- Floor and sides of a costume handcuff's lock case, and one of two cheeks beside the wrist. 400,000 a year.
- Datum: bow pivot, x toward the chain, heights from the floor's inner face.
- Front plate: 5.24 mm above the floor.
- Pins through the floor: 3.85 mm at (0, 0); 3.35 at (71.6, 5.3) and (82, -6.5); 2.35 at (73.3, -7.2); a turning shaft, 2.95, at (78.8, 10.8).
- Bow: 3.04 mm thick, at mid-gap, sweeps all round to 65 mm radius. Guide it to 0.2 mm at (60.6, 13.2).
- Wrist: 49 mm circle about (32, -3) stays clear.
- Release tab: 3.4 mm wide, 3.9 to 5.1 mm up, end 13.7 mm from (82, -6.5). It swings from 4 degrees chainward of -y through 34.7 degrees toward the bow, and must always stand out.
- Chain swivel on the x axis at mid-gap: 3.5 mm neck at x = 90, 5 mm button inside. It pulls with 150 N.
- Sweat; skin contact.

One pressing can be floor, cheek and case wall, so I draw the wall up from 1.21 mm DC01 strip and need no separate frame. Its rim is level, 5.24 mm above the floor, and carries the front plate. The wall starts at x = 65.5, just outside the bow's 65 mm sweep, so the bow passes freely.

The outer corners at the chain end have 6.2 mm radius in plan, five thicknesses, so that the wall draws without tearing. The foot is bent to 0.7 mm inside.

Two openings run out to the rim: a slot 11.6 mm long and 2.6 deep for the tab, and a 3.65 mm notch for the swivel's neck. The notch goes right down to the floor, so the bend does not tilt the button. The button keeps a lip of (5 - 3.65) / 2 = 0.68 mm a side.

A dimple 0.9 mm high guides the bow: (5.24 - 3.04) / 2 - 0.9 = 0.2 mm. The cheek's edges lie against the wrist, and blanking leaves them square and burred. So I have the formed plate tumbled until they are free of burrs and rounded to at least 0.2 mm, and only then chromed. The model shows the edges as blanked.

The model, in FreeCAD:

```python
"""Back plate. z = 0 is the floor's outer face, 1.21 mm below the brief's datum for heights."""

import math

import FreeCAD as App
import Part
from FreeCAD import Vector

SHEET = 1.21  # 18 gauge: plates and levers
THICK = 3.04  # 11 gauge, cold-rolled to 0.06 either way: bow
SHIM = 1
PLAY = 0.15
BOW_PLAY = 0.2
GAP = THICK + 2 * SHIM + BOW_PLAY  # between the plates
ROOF = SHEET + GAP
CORNER = 0.7  # usual radius of a small corner
WRIST, WRIST_R, CHEEK_R = Vector(32, -3, 0), 24.8, 36.7
TIP, TIP_R, TAPER_R = Vector(0, 0.8, 0), 6.8, 50  # the cheek's free end
WAIST_R, WAIST_FROM = 43, -43  # the hollow between cheek and case
CASE_R, CASE_SIDE, CASE_CORNER, MOUTH_CORNER = 90.3, 17.3, 6.2, 3.5
WALL_FROM, WALL_BEND = 65.5, 0.7  # the front plate is riveted down on the wall's rim
SLOT_FROM, SLOT_TO, SLOT_DEEP = 72.7, 84.3, 2.6
BOW_AT, PAWL_AT, RELEASE_AT = (0, 0), (71.6, 5.3), (82, -6.5)
POST_AT = (73.3, -7.2)
CAM_AT = (78.8, 10.8)
DIMPLE_AT = (60.6, 13.2)
DIMPLE = (2.15, 0.9)  # one in each plate guides the bow, 0.2 off its face
BOW_TAIL_HOLE = 4
BACK_TAIL_HOLE = 3.5
POST_HOLE = 2.5
CAM_BACK_HOLE = 3.1
BACK_HOLES = [(BOW_AT, BOW_TAIL_HOLE), (PAWL_AT, BACK_TAIL_HOLE), (RELEASE_AT, BACK_TAIL_HOLE), (POST_AT, POST_HOLE), (CAM_AT, CAM_BACK_HOLE)]
NECK_D = 3.5
NOTCH = NECK_D + PLAY


def polar(r, angle):
    return Vector(r * math.cos(math.radians(angle)), r * math.sin(math.radians(angle)), 0)


WAIST = WRIST + polar(CHEEK_R + WAIST_R, WAIST_FROM)  # centre of the hollow


def line(a, b):
    return Part.LineSegment(a, b).toShape()


def arc(a, b, c):
    return Part.Arc(a, b, c).toShape()


def emboss(r, high):
    """The bump over a sheet that lies on z = 0, and the dent under it."""
    x, y = DIMPLE_AT
    centre = Vector(x, y, SHEET + high - r)
    above = Part.makeBox(3 * r, 3 * r, r, Vector(x - 1.5 * r, y - 1.5 * r, SHEET))
    bump = Part.makeSphere(r, centre).common(above)
    dent = Part.makeSphere(r - SHEET, centre)
    return bump, dent


def cheek_plate():
    """The cheek and the flat of the lock case, as far as the wall."""
    span = WRIST - TIP
    heading = math.degrees(math.atan2(span.y, span.x))

    # straight flank, tangent to the tip and to the inside of the cheek
    flank = heading + math.degrees(math.acos((TIP_R + WRIST_R) / span.Length))
    flank_top = TIP + polar(TIP_R, flank)
    flank_low = WRIST - polar(WRIST_R, flank)

    # hollow taper, tangent to the tip and to the outside of the cheek
    to_tip, to_wrist = TIP_R + TAPER_R, CHEEK_R + TAPER_R
    turn = math.acos((to_tip**2 + span.Length**2 - to_wrist**2) / (2 * to_tip * span.Length))
    taper = heading - math.degrees(turn)
    centre = TIP + polar(to_tip, taper)
    taper_top = TIP + polar(TIP_R, taper)
    taper_low = WRIST + (centre - WRIST) * (CHEEK_R / to_wrist)
    taper_dir = (taper_top + taper_low) * 0.5 - centre
    taper_mid = centre + taper_dir * (TAPER_R / taper_dir.Length)

    waist_to = math.degrees(math.acos((WALL_FROM - WAIST.x) / WAIST_R))
    waist_mid = (WAIST_FROM + 180 + waist_to) / 2
    waist_start = WRIST + polar(CHEEK_R, WAIST_FROM)
    waist_end = WAIST + polar(WAIST_R, waist_to)

    mouth = Vector(WRIST.x + WRIST_R, CASE_SIDE, 0)
    mouth_centre = mouth + Vector(MOUTH_CORNER, -MOUTH_CORNER, 0)
    mouth_top = mouth + Vector(MOUTH_CORNER, 0, 0)
    mouth_low = mouth - Vector(0, MOUTH_CORNER, 0)
    wall_top = Vector(WALL_FROM, CASE_SIDE, 0)
    wrist_side = Vector(mouth.x, WRIST.y, 0)
    outline = Part.Wire([
        arc(flank_top, TIP + Vector(0, TIP_R, 0), taper_top),
        arc(taper_top, taper_mid, taper_low),
        arc(taper_low, WRIST - Vector(0, CHEEK_R, 0), waist_start),
        arc(waist_start, WAIST + polar(WAIST_R, waist_mid), waist_end),
        line(waist_end, wall_top),
        line(wall_top, mouth_top),
        arc(mouth_top, mouth_centre + polar(MOUTH_CORNER, 135), mouth_low),
        line(mouth_low, wrist_side),
        arc(wrist_side, WRIST - Vector(0, WRIST_R, 0), flank_low),
        line(flank_low, flank_top),
    ])
    return Part.Face(outline).extrude(Vector(0, 0, SHEET))


def case_body(inset, top):
    """What the wall encloses: to its outside at inset 0, to its inside at inset SHEET."""
    start, side, r = WALL_FROM - 3 * SHEET, CASE_SIDE - inset, CASE_R - inset
    hollow = Part.makeCylinder(WAIST_R + inset, top, WAIST)
    flat = Part.makeBox(WALL_FROM, 4 * CHEEK_R, 4 * top, Vector(0, -2 * CHEEK_R, -2 * top))

    a = Vector(start, side, inset)
    b = Vector(math.sqrt(r**2 - side**2), side, inset)
    c = Vector(math.sqrt(r**2 - CHEEK_R**2), -CHEEK_R, inset)
    d = Vector(start, -CHEEK_R, inset)
    outline = Part.Wire([line(a, b), arc(b, Vector(r, 0, inset), c), line(c, d), line(d, a)])
    body = Part.Face(outline).extrude(Vector(0, 0, top - inset)).cut(hollow)

    # upright corners, then the bend round the floor; the start face stays sharp
    corners = [e for e in body.Edges if e.BoundBox.ZLength > 1 and e.BoundBox.XMin > start + 1]
    body = body.makeFillet(CASE_CORNER - inset, corners)
    rim = [e for e in body.Edges if e.BoundBox.ZMax < inset + 0.1 and e.BoundBox.XMax > start + 1]
    body = body.makeFillet(WALL_BEND + SHEET - inset, rim)
    return body.cut(flat)


bump, dent = emboss(*DIMPLE)
back = cheek_plate().fuse(case_body(0, ROOF)).removeSplitter().cut(case_body(SHEET, ROOF))
back = back.fuse(bump).cut(dent)

# slot for the release tab
slot = Part.makeBox(
    SLOT_TO - SLOT_FROM, CHEEK_R, SLOT_DEEP, Vector(SLOT_FROM, -CHEEK_R, ROOF - SLOT_DEEP)
)
back = back.cut(slot)

# notch for the swivel's neck: down to the floor, so the button seats square
notch = Part.makeBox(
    4 * SHEET, NOTCH, 2 * GAP, Vector(CASE_R - 2 * SHEET, -NOTCH / 2, ROOF - GAP)
)
notch = notch.makeFillet(CORNER, [e for e in notch.Edges if e.BoundBox.XLength > 1])
back = back.cut(notch)

for (x, y), d in BACK_HOLES:
    back = back.cut(Part.makeCylinder(d / 2, ROOF, Vector(x, y, 0)))

# edges are drawn as blanked: tumbling rounds them to at least 0.2 mm before the chrome
result = back.removeSplitter()
Part.show(result)
```
